Anyone must be able to stop a robotic mower with a slap on its back. Design the large button, which tilts about a cross hinge at its front. Measure back from the hinge axis and up from the floor of its well; the axis is 5 mm up. The well ends 84 mm back, and its half width is 85 mm at 14 back, 81 at 66, 58 at 78 and 24 at the end. Cradles with 4.4 mm bores stand at ±71 mm, open at the top until the keypad panel shuts them. Two 7 mm springs, 25 mm long and lifting with about 6 N together, stand 53 back at ±35. Two magnets, 8 × 3 mm, must hang through 13.5 mm holes 63 back at ±10, 4 mm below the floor's top at rest, and sink over 3 mm when pressed. The keypad panel lies ahead: its rear edge is 3 mm back out to ±46.5, 12 back at ±56.6 and 14 back at ±84, with gaps 7.6 mm wide and 12.5 mm high at ±66. Hard blows, sun and rain are usual; 30,000 a year.

A slap lands anywhere, so the button fills the well with little more than 1 mm of gap, or about 0.5 mm at the panel's slanted edges, and stands 27 mm high. It is a hollow cap of red ASA, 2 mm thick, which keeps its colour outdoors.

Two arms reach forward through the panel's gaps and carry 4 mm trunnions for the cradles. The rim lies 5 mm above the floor at rest, so the rear edge sinks 5 mm and then lands. Feet at the arms' roots land with it, and a hard blow goes into the floor instead of the hinge. A heel ahead of each trunnion rests on the floor and limits the rise. The springs lift the trunnions through 0.2 mm of play in the cradles. Over heels just 5 mm deep, the axis's height, the button would tip 11.4 mm ahead, and the magnets would rise 1.3 mm, to 2.7 mm below the floor's top instead of 4. Both heels are therefore 0.23 mm longer: 0.2 mm makes up for the play, and the other 0.03 mm, at the heels' rear edges 8.6 mm ahead, tips the magnets down by 0.03 × 63 / 8.6 = 0.2 mm, so that they hang 4 mm below the floor's top. The program draws the trunnions in the middle of their bores, and there the heels dip 0.23 mm into the floor.

Two 11 mm stems hold the magnets in their ends. At 63 mm from the hinge they sink 3.8 mm. Ring-shaped bosses centre the springs. Rim, arms and trunnions share one parting level, so the mould needs no slides.

The part in build123d (millimetres):

```python
"""Stop button, drawn in its place on the mower: X forward, Y left, Z up. The hinge axis lies at x = -272, z = 232, and the well's floor at z = 227."""

import math
from build123d import *

SIDES = (-1, 1)
THIN = 2
DRAFT, PIN_DRAFT = 1, 0.6  # degrees
BIG_PILOT = 3.15
BIG_BOSS = 8
MAGNET_SEAT = 8.1  # for a glued disc of 8 x 3
CONSOLE_FLOOR = 227
STOP_EDGE = [(-354.6, 24), (-348.6, 57.5), (-337, 79.8), (-287, 83.8), (-285, 57), (-276, 47)]
STOP_LEVELS = [(232, 0, 0, 0), (241, 0.3, 0.3, 0.3), (246, 3, 4, 0.6), (248, 4.5, 20, 1.5), (254, 9, 27, 7)]  # z and insets: rear, side, front
STOP_HINGE, STOP_PIN_D, STOP_ARM_Y, STOP_WEB = (-272, 232), 4, 66, 6.5
STOP_SPRING_AT, STOP_FOOT_X = (-325, 35), -292
STOP_MAGNETS = [(-335, s * 10) for s in SIDES]
STOP_STEM_END = 223
STOP_STEM = 11
STOP_HEEL_EXTRA = 0.23  # the springs lift the trunnions by 0.2 in their bores; drawn in mid-bore, the heels dip into the floor


def lean(height, degrees=DRAFT):
    return abs(height) * math.tan(math.radians(degrees))


def both(half):
    """A whole outline from its half on +Y."""
    return [*half, *((x, -y) for x, y in reversed(half) if y)]


def box(x0, x1, y0, y1):
    return [(x0, y0), (x1, y0), (x1, y1), (x0, y1)]


def grown(points, by):
    """A polygon with its sides moved outward."""
    way = math.copysign(1, sum(a[0] * b[1] - a[1] * b[0] for a, b in zip(points, points[1:] + points[:1])))
    out = []
    for a, b, c in zip(points[-1:] + points, points, points[1:] + points[:1]):
        m, n = (Vector(q[1] - p[1], p[0] - q[0]).normalized() * way for p, q in ((a, b), (b, c)))
        step = (m + n) * (by / (1 + m.dot(n)))
        out.append((b[0] + step.X, b[1] + step.Y))
    return out


def outline(points, z, radius=0):
    wire = Wire.make_polygon([(*p, z(*p) if callable(z) else z) for p in points])
    return wire.fillet_2d(radius, wire.vertices()) if radius > 0 else wire


def skin(wires):
    return Solid.make_loft(list(wires), ruled=True)


def block(points, z0, z1, draft=DRAFT, radius=0, grow=0, at=Plane.XY):
    """A prism that has the outline at z0 and narrows toward z1 by the draft."""
    steps = ((z0, grow), (z1, grow - math.copysign(lean(z1 - z0, draft), draft)))
    return at * skin(outline(grown(points, g), z, radius and max(radius + g, 0.2)) for z, g in steps)


def post(x, y, z0, z1, d, draft=0.0, at=Plane.XY):
    """A round post of diameter d at z0 that widens toward z1 by the draft."""
    plane = Plane((x, y, z0), x_dir=(1, 0, 0), z_dir=(0, 0, z1 - z0))
    end = d / 2 + math.copysign(lean(z1 - z0, draft), draft)
    return at * (Solid.make_cone(d / 2, end, abs(z1 - z0), plane) if draft else Solid.make_cylinder(d / 2, abs(z1 - z0), plane))


def cored(x, y, mouth, end, d, at=Plane.XY):
    """The hole that a core pin leaves: it narrows from its mouth."""
    return post(x, y, mouth, end, d, -PIN_DRAFT, at)


def boss(x, y, tip, root, d=BIG_BOSS, hole=BIG_PILOT, at=Plane.XY):
    return post(x, y, tip, root, d, 0.7, at) - cored(x, y, tip, root, hole, at)


def rib(a, b, tip, root, thick=1.6, at=Plane.XY):
    side = Vector(a[1] - b[1], b[0] - a[0]).normalized() * (thick / 2)
    return block([(p[0] + s * side.X, p[1] + s * side.Y) for p, s in ((a, 1), (a, -1), (b, -1), (b, 1))], tip, root, -0.7, at=at)


def stop_form(inset):
    edge, wires = both(STOP_EDGE), []
    x0, x1, wide = STOP_EDGE[0][0], STOP_EDGE[-1][0], max(y for x, y in STOP_EDGE)
    for k, (z, rear, side, front) in enumerate(STOP_LEVELS):
        points = [(x + rear * (x1 - x) / (x1 - x0) - front * (x - x0) / (x1 - x0), y * (1 - side / wide)) for x, y in edge]
        wires.append(outline(grown(points, -inset), z - inset * (0.5, 0.3, 0.8, 0.8, 1)[k], 4))
    return skin(wires)


(x, z), top = STOP_HINGE, STOP_LEVELS[-1][0] - 1
with BuildPart() as button:
    add(stop_form(0))
    add(stop_form(THIN), mode=Mode.SUBTRACT)
    for s in SIDES:  # arms with trunnions and a heel that stops the button's rise
        y = s * STOP_ARM_Y
        with BuildSketch(Plane.XY.offset(z)):
            Polygon(*box(STOP_EDGE[3][0] - 0.5, x + 12, y - 2.9, y + 2.9), align=None)
        extrude(amount=3, taper=DRAFT)
        add(rib((STOP_EDGE[3][0], y), (x + 11.5, y), z + STOP_WEB, z + 1, 2.8))
        add(post(x, z, -y, -y - s * 8, STOP_PIN_D, at=Plane.XZ))
        with BuildSketch(Plane.XY.offset(z + 1)):
            Polygon(*box(x + 8.5, x + 11.5, y - 2, y + 2), align=None)
        extrude(amount=CONSOLE_FLOOR - z - 1 - STOP_HEEL_EXTRA, taper=DRAFT)
        add(boss(STOP_SPRING_AT[0], s * STOP_SPRING_AT[1], top - 7, top, 11.4, 8.4))
        landing = CONSOLE_FLOOR + (z - CONSOLE_FLOOR) * (x - STOP_FOOT_X) / (x - STOP_EDGE[0][0])
        add(rib((STOP_FOOT_X, y), (STOP_EDGE[3][0], y), landing + 0.1, STOP_LEVELS[2][0] + 0.5, 1.4))  # a foot that lands with the rear edge and spares the arm
    add([post(*at, STOP_STEM_END, top, STOP_STEM, 1) - cored(*at, STOP_STEM_END, top, 7) for at in STOP_MAGNETS])
    with BuildSketch(Plane.XY.offset(STOP_STEM_END)), Locations(*STOP_MAGNETS):
        Circle(MAGNET_SEAT / 2)
    extrude(amount=3, mode=Mode.SUBTRACT)

result = button.part
```
